Two covers meet over a parked drone. Some rain will get past the seal in their roof seam, and this part must catch it and drop it beyond the landing pad's deck.

It hangs from one cover's flat ceiling. Origin on that ceiling at mid-length: x toward the seam, y up, z along it. The ceiling rises 5.3 degrees toward the seam.
- The seam's gap runs from x = 19 to 22 mm. Beyond it the other cover's ceiling continues at about the same height.
- The cover swings on an axis 241 mm back and 524 mm below the origin. It may shut last, so the part must pass under the other cover's edge.
- The pad's deck ends at z = ±274. Soft ramps stand in the way from ±283.
- Folded rotor blades come within 46 mm of the ceiling.
- The ceiling is 3 mm thick, and has 4.1 mm rivet holes at x = 0, z = 0 and ±220.

Water is the only load. 4,000 a year.

The section is the same from end to end, so I extrude it in rigid PVC, which does not mind water and saws cleanly. All walls are about 2 mm thick.

A 20 mm flange lies on the ceiling. A web drops 19 mm from it to a trough 30 mm wide with a 3 mm lip, which spans the seam with room on both sides.

The drop comes from the swing. The lip reaches about 24 mm under the other cover. By the time the swing has drawn it clear, 2.7 degrees back, it has risen 13 mm. It starts 17 mm below that cover's ceiling, so about 4 mm remain. A shallow trough would strike.

The trough's floor falls 3 mm in its width, which cancels the ceiling's slope and leaves it level when shut. At 552 mm long, it ends 2 mm beyond the deck and 7 mm short of the ramps. It has no fall lengthwise, so water leaves only as it builds up. Three 4.1 mm holes take rivets.

The part in build123d (millimetres):

```python
"""Seam gutter. Reaches under the roof's seam, and leads what passes the seal beyond the pad's decks to its ledge."""

from build123d import *

COVER_R = 18
CREST_AT = -36
ROOF_Z = 624
ROOF_SLOPE = 0.093
LINER_INSET = 7
LINER_WALL = 3
GUTTER_L, GUTTER_RIVET_X, GUTTER_RIVET_Y = 552, -54, (-220, 0, 220)


def at(origin, normal=(0, 0, 1), x_dir=None):
    """A place whose z points along normal: for a fastener, from the work out to its head."""
    return Location(Plane(origin=origin, x_dir=x_dir, z_dir=normal))


FRONT = (0, -1, 0)
ROOF = Plane((CREST_AT, 0, ROOF_Z - COVER_R), (1, 0, ROOF_SLOPE), (-ROOF_SLOPE, 0, 1)).offset(COVER_R)
GUTTER = ROOF.offset(-LINER_INSET - LINER_WALL).location * Pos(GUTTER_RIVET_X - CREST_AT, 0) * Rot(90, 0, 0)
GUTTER_RIVETS = [GUTTER * at((0, -2, y), FRONT) for y in GUTTER_RIVET_Y]


def drill(places, d, reach=7):
    """Holes through the sheet or wall at each place."""
    with Locations(*places):
        Cylinder(d / 2, 2 * reach, mode=Mode.SUBTRACT)


def outline(points, radius=0):
    with BuildSketch() as shape:
        Polygon(*points, align=None)
        if radius:
            fillet(shape.vertices(), radius)
    return shape.sketch


GUTTER_SECTION = [(-8, 0), (12, 0), (12, -19), (42, -22), (42, -19), (44, -19), (44, -24.2), (10, -20.8), (10, -2), (-8, -2)]
RIVET_HOLE = 4.1

with BuildPart() as gutter:
    extrude(outline(GUTTER_SECTION), amount=GUTTER_L / 2, both=True)
    drill([GUTTER.inverse() * p for p in GUTTER_RIVETS], RIVET_HOLE, 3)

result = gutter.part
```
